- Holds a satellite antenna with a built-in compass above one arm of a drone, always at the same heading.
- Below: a clamp with an upright bore, 6.1 mm wide and 16 deep. The bore's floor is 25 mm above the arm's axis.
- On one side of that bore a fixed 3 mm pin, 4 mm above the floor, ends 2.05 mm from the bore's axis. An M3 thumb screw enters on the same side, 11 mm above the floor.
- Above: a seat with a 6.1 mm bore, 7 deep, under a 2 mm disc. Its 3 mm pin sits 3.5 mm below the bore's end, on the same side, and reaches to 1 mm from the axis.
- The antenna is 14 mm high and weighs 45 g. It must sit at least 90 mm above the arm's axis, away from the power leads.
- A hand may knock the antenna sideways with 100 N.
- Outdoors, in chemical mist. 500 a year.

Both bores ask for a 6 mm rod, and the compass asks for a metal that isn't magnetic. The knock settles the alloy. From the clamp's mouth to the middle of the antenna is 69 mm, so 100 N gives 6.9 N m. On a solid 6 mm section of 21 mm³ that is 325 MPa. This would bend 6061, but 7075-T6 yields near 500.

I saw the rod to 76 mm, which puts its top 101 mm above the arm's axis. A flat 1 mm deep runs up the lowest 14.5 mm. The clamp's pin passes only that flat, so the mast goes in at one heading, and the thumb screw bears on it too. The flat ends 1.5 mm inside the clamp, which leaves the full round section at the mouth. The rod's highest stress is just below, where the flat begins: nearly all of the 6.9 N m is still there, on a section of only 16 mm³, which makes up to 430 MPa. 7075-T6 bears that too, with less to spare.

Near the top a 3.1 mm hole on the same side, 2.5 mm deep, takes the seat's pin. The rod is anodised.

CAD program (build123d, mm):

```python
"""Mast. z = 0 is its foot, on the floor of the clamp's bore, 25 mm above the arm's axis; both pins and the thumb screw come from +y."""

from build123d import *

BOND = 0.1
DOWEL_D = 3
DOWEL_L = 4
MAST_D = 6
MAST_L = 76
MAST_FLAT = 2
MAST_FLAT_L = 14.5
SEAT_BOSS = 10
SEAT_DEPTH = 7
UP = (Align.CENTER, Align.CENTER, Align.MIN)


def rod(d, start, end):
    start, end = Vector(start), Vector(end)
    return Solid.make_cylinder(d / 2, (end - start).length, Plane(start, z_dir=end - start))


SEAT_PIN_Y = SEAT_BOSS / 2 - DOWEL_L  # the inner end of the seat's pin

with BuildPart() as mast:
    Cylinder(MAST_D / 2, MAST_L, align=UP)
    with Locations((0, MAST_FLAT, 0)):
        Box(MAST_D, MAST_D, MAST_FLAT_L, align=(Align.CENTER, Align.MIN, Align.MIN), mode=Mode.SUBTRACT)
    add(rod(DOWEL_D + BOND, (0, SEAT_PIN_Y - 0.5, MAST_L - SEAT_DEPTH / 2), (0, MAST_D, MAST_L - SEAT_DEPTH / 2)), mode=Mode.SUBTRACT)

result = mast.part
```
